An inflatable ring in the door of a wafer dryer seals the bowl's mouth and, as there is no latch, must also swell behind the mouth and hold the door shut. It sits in a groove round the window, 16 mm wide and 337 mm across its root; the mouth is a steel ring of 357 mm bore, which lies 2 to 10 mm behind the groove's front flank, and the vented seal must clear it by 2.5 mm while the hinged door swings. Nitrogen at 1.4 bar comes in through a stem on a separate FKM closing ring, 338 mm inside, 348 mm outside and 2.5 mm thick, at the front; the seal meets pure water and gas of up to 95 °C, there is money for a small mould only, and 200 are needed a year.

The seal has to be a hollow ring, but a closed tube can't be moulded in one piece, because its core couldn't come out. So I mould it as a U, open toward the front, and the closing ring is bonded in. FKM stands the water and the 95 °C, and bonds to a closing ring of the same rubber.

The inside is 336 mm, 1 mm under the groove's root, so the seal grips it. Stretched on, the 7 mm high section reaches 337 + 14 = 351 mm and clears the mouth by (357 − 351) / 2 = 3 mm. To touch it, the crown stretches by only 357 / 351, or 1.7%, round the ring. But the closing ring and the rear wall hold its edges, so it must also arch by 3 mm over the 16 − 2.5 − 1 = 12.5 mm between them, which stretches it across by 8 × 3² / (3 × 12.5²), or 15%. At about 4 N/mm² for this rubber, its 1 mm wall then pulls with 0.6 N/mm, and on the arch's radius of 8 mm that takes 0.6 / 8 = 0.075 N/mm², or roughly 0.8 of the 1.4 bar. So with a cold door it touches, but not with much to spare.

A door 40 K warm shifts by 1.4 mm, which opens the gap on one side to 3 + 1.4 = 4.4 mm. There the crown must stretch across by 8 × 4.4² / (3 × 12.5²), or 33%, and pulls with 1.3 N/mm on a radius of 6.6 mm, which takes 1.3 / 6.6 = 0.2 N/mm², or 2 bar. So as drawn, the seal doesn't reach the mouth all round when the door is warm. The crown must be thinned from 1 to 0.5 mm, which halves this to 1 bar, and the closing ring must grow to 349 mm outside to fit it. Whether it then seals all round is still to be tested.

It is 16 mm wide, so 6 mm lies behind the steel ring and can swell there to lock the door. I estimate a hold of 130 to 200 N, still to be tested. The outer rear edge, which enters the mouth first, is rounded to 2.5 mm.

The model, in FreeCAD:

```python
"""Door seal. FKM of 60 Shore A, moulded open toward the front; the closure, bonded in, makes it a closed tube. Drawn vented: stretched into its groove it clears the
bowl ring by 3 mm, and by 2.5 as the door swings; play takes 0.8 of that, and a door 40 K warm 1.4. In a cold door, 1.4 bar press its thin crown on the ring and swell it
further behind the ring, which holds the door shut."""

import FreeCAD as App
import Part
from FreeCAD import Vector

SEAL_W = 16
SEAL_H = 7
SEAL_ROOT = 337
SEAL_STRETCH = 1
SEAL_FOOT = 1
SEAL_SKIN = 1
SEAL_CORNER = 2.5
SEAL_INSIDE = SEAL_ROOT - SEAL_STRETCH
SEAL_HOLLOW = (SEAL_INSIDE + 2 * SEAL_FOOT, SEAL_INSIDE + 2 * (SEAL_H - SEAL_SKIN))  # diameters


def boss(d, z0, z1):
    return Part.makeCylinder(d / 2, z1 - z0, Vector(0, 0, z0))


def groove(inner, outer, z0, z1):
    return boss(outer, z0, z1).cut(boss(inner, z0, z1))


def circles_at(shape, z):
    return [e for e in shape.Edges if isinstance(e.Curve, Part.Circle) and abs(e.CenterOfMass.z - z) < 1e-4]


seal = boss(SEAL_INSIDE + 2 * SEAL_H, -SEAL_W, 0)
seal = seal.makeFillet(SEAL_CORNER, circles_at(seal, -SEAL_W))
seal = seal.cut(boss(SEAL_INSIDE, -SEAL_W, 0))
seal = seal.cut(groove(*SEAL_HOLLOW, SEAL_SKIN - SEAL_W, 0))
seal = seal.makeFillet(SEAL_CORNER - SEAL_SKIN, circles_at(seal, SEAL_SKIN - SEAL_W))

result = seal
Part.show(result)
```
